- Keeps a ground radar antenna away from the aluminium post that carries it, on a polar rover.
- At least 50 mm between the post's end and the antenna's foot must be free of metal sections; a single M8 screw may cross.
- Above: end of a 40 x 40 mm post with an M8 thread in its centre. The post is a slotted profile: its core is 15.6 mm square, with a 4 mm web to each corner.
- Below: the antenna's foot, flat top 36 x 32 mm, with a 9 mm hole in line with the thread.
- Two legs carry 6 kg, with shocks of 3 g.
- 4 a year, used at -40 °C.

Only an insulator will do here, and it has to stay tough in the cold. Acetal rod does both and needs just sawing and drilling, which suits four pieces a year.

The leg is 60 mm long, 10 mm more than the radar asks for. At 25 mm across it stands wholly on the 36 x 32 mm foot. A 10 mm bore lets one long M8 screw pass from below the antenna into the post.

The screw carries the weight, 3 kg x 3 g = 88 N a leg; the acetal is only squeezed. Its ring of 412 mm² sees 5 MPa at 2 kN of screw tension, but only some 200 mm² of it meets the slotted post, and sees 10 MPa there. Acetal creeps under lasting pressure, so the screw needs threadlocker and a check after the first days.

That alone is not enough in the cold. From 20 to -40 °C the leg shrinks 0.35 mm more than the steel screw, while even 5 kN squeezes the leg and stretches the screw by only 0.3 mm together: with a plain screw, the joint would go slack. So each screw has eight disc springs 16 x 8.2 x 0.9 mm under its head, nested two by two, with each of the four pairs turned against the next, on a 24 mm washer. The first pair's raised middle faces the head, which is too small to reach a spring's rim. Tightened one turn past hand-tight, the screw pulls with 2 kN, and over 1 kN is left at -40 °C. Springs and washer take up 10 mm of the 120 mm screw, which still has 12 mm of thread in the post.

The model, in build123d:

```python
"""Antenna leg."""

from build123d import *

CUT = Mode.SUBTRACT
SPACER_BORE = 10
ANTENNA_LEG = 60  # at -40 C it shrinks 0.35 more than its screw; disc springs under the screw's head take that up
ANTENNA_LEG_D = 25


def bosses(d, centres, zs, plane=Plane.XY, mode=Mode.ADD):
    with Locations(*[plane.location * Pos(u, v, (zs[0] + zs[1]) / 2) for u, v in centres]):
        Cylinder(d / 2, abs(zs[1] - zs[0]), mode=mode)


def disc(d, zs, mode=Mode.ADD):
    bosses(d, [(0, 0)], zs, mode=mode)


def bore(d, zs):
    disc(d, zs, CUT)


d = ANTENNA_LEG_D
length = ANTENNA_LEG

with BuildPart() as part:
    disc(d, (0, length))
    bore(SPACER_BORE, (0, length))

result = part.part
```
